- Turns a joint through 90 degrees in the chassis of a push-together toy car. Two in a row on each side step the frame from its wide rear to its narrow front.
- Datum: the middle of the foot's face. The neighbour there has a dovetail groove, 3 mm at the face, 4.1 mm inside, 2.7 mm deep.
- The second neighbour's face stands square to the foot, 7.5 mm from the datum. Its square peg (2.55 mm high, 3.1 mm neck, 4.2 mm head) must come to rest 7.5 mm above the foot's face, after sliding toward the foot.
- Other pieces leave 15 mm of width.
- Load: a child leaning on the car can twist the foot's joint about its normal with up to 270 N mm, or tilt the foot across its width by as much. Braces above the frame take an unknown share of that.
- 80,000 a year.

Two faces at right angles, each with a system joint, make an L: a foot with a peg and a leg with a groove. The leg is 3.7 mm thick, so 1 mm stays behind the groove. The groove is open at the top and ends 2.25 mm below the peg's resting height, and the peg's head reaches 2.1 mm, so the neighbour stops within 0.15 mm of centre. The foot is only 1.4 mm thick. A 1 mm gusset with 5.7 mm legs stiffens the corner. The width is 10 mm, so tilting pulls the peg with 270/5 = 54 N.

The material is injection-moulded PA6. The halves meet on peg and gusset, and one slide draws the groove.

The twist is the weak point. The system fixes the peg's neck at 3.1 mm square, and 270 N mm gives 270/(0.208 x 3.1³) = 44 MPa of shear. Moist PA6 yields at about 45 MPa in tension, so at about 0.58 x 45 = 26 MPa in shear, and does not hold that alone. The neck carries 26 x 0.208 x 3.1³ = 161 N mm; the braces must take the other 109 N mm. The joint depends on the braces and has to be tested with them fitted.

The part in build123d (millimetres):

```python
"""Bracket. A thin foot with a peg, a thick leg with a blind groove, and a gusset between them."""

from functools import cache
from build123d import *

GRID = 15
HALF = GRID / 2
MOUTH = 3
NECK = 0.6  # depth over which it keeps that width
WIDE = 4.1  # its full width; the round kind takes a 4 mm axle
FLARE = 2.1  # depth at which it is widest
GROOVE_DEPTH = 2.7  # the flat kind
GROOVE_END = 2.25  # a blind groove ends so far past the middle of its face
PEG_H = 2.55
GRIP = 0.1  # pegs, tongues and rails are so much wider than their grooves, which spring open
LEAD_IN = 0.3
GATE_RECESS_W, GATE_RECESS, GATE_RECESS_R = 2, 0.4, 0.3  # keeps a gate's stub under a fitting face
BRACKET_W = 10
THICK_LEG, THIN_LEG = 3.7, 1.4
GUSSET, GUSSET_T = 5.7, 1
X, Y, Z = Vector(1, 0, 0), Vector(0, 1, 0), Vector(0, 0, 1)


def seat(origin, up, along):
    """A place with its z along up and its x along a groove or tongue."""
    return Location(Plane(origin, x_dir=along, z_dir=up))


def dovetail(play, top):
    """The system's section, wider than a groove's by play, and rounded from its widest line to its top."""
    neck, head, radius = (MOUTH + play) / 2, (WIDE + play) / 2, top - FLARE
    with BuildSketch() as section:
        with BuildLine():
            flanks = Polyline((-head, FLARE), (-neck, NECK), (-neck, 0), (neck, 0), (neck, NECK), (head, FLARE))
            crown = Line((head - radius, top), (radius - head, top))
            RadiusArc(flanks @ 1, crown @ 0, -radius)
            RadiusArc(crown @ 1, flanks @ 0, -radius)
        make_face()
    return section.sketch


@cache
def groove(start=-GRID, end=GRID, square=False):
    """The room of a flat groove that runs along x and sinks toward +z; its floor has round corners, or square ones."""
    with BuildPart() as room:
        with BuildSketch(Plane.YZ.offset(start)):
            add(dovetail(0, GROOVE_DEPTH))
            if square:
                with Locations((0, FLARE)):
                    Rectangle(WIDE, GROOVE_DEPTH - FLARE, align=(Align.CENTER, Align.MIN))
        extrude(amount=end - start)
    return room.part


@cache
def tongue(length):
    """A dovetail bar along x that stands on z = 0, with a lead-in at both ends."""
    with BuildPart() as bar:
        with BuildSketch(Plane.YZ):
            add(dovetail(GRIP, PEG_H))
        extrude(amount=length / 2, both=True)
        with BuildSketch() as plan:
            Rectangle(length, WIDE + GRIP)
            chamfer(plan.vertices(), LEAD_IN)
        extrude(amount=PEG_H, mode=Mode.INTERSECT)
    return bar.part


@cache
def peg():
    """The square peg, which enters a groove either way."""
    with BuildPart() as head:
        add(tongue(WIDE + GRIP))
        add(tongue(WIDE + GRIP), rotation=(0, 0, 90), mode=Mode.INTERSECT)
    return head.part


@cache
def gate_recess(length=HALF):
    """The room of a shallow channel along x, in a face at z = 0."""
    with BuildPart() as room:
        with BuildSketch(Plane.YZ):
            RectangleRounded(GATE_RECESS_W, 2 * GATE_RECESS, GATE_RECESS_R)
        extrude(amount=length / 2, both=True)
    return room.part


@cache
def gated_peg(turn=0):
    """A peg through which its piece is filled; the recess runs the way that the mould opens."""
    with BuildPart() as head:
        add(peg())
        with Locations(Pos(0, 0, PEG_H) * Rot(0, 0, turn)):
            add(gate_recess(), mode=Mode.SUBTRACT)
    return head.part


inside = HALF - THICK_LEG
with BuildPart() as bracket:
    with BuildSketch(Plane.YZ):
        Polygon((-HALF, 0), (HALF, 0), (HALF, GRID), (inside, GRID), (inside, THIN_LEG), (-HALF, THIN_LEG), align=None)
    extrude(amount=BRACKET_W / 2, both=True)
    with BuildSketch(Plane.YZ):
        Polygon((inside, THIN_LEG), (inside, THIN_LEG + GUSSET), (inside - GUSSET, THIN_LEG), align=None)
    extrude(amount=GUSSET_T / 2, both=True)
    with Locations(seat((0, HALF, HALF), -Y, Z)):
        add(groove(-GROOVE_END), mode=Mode.SUBTRACT)
    with Locations(seat((0, 0, 0), -Z, X)):
        add(gated_peg())

result = bracket.part
```
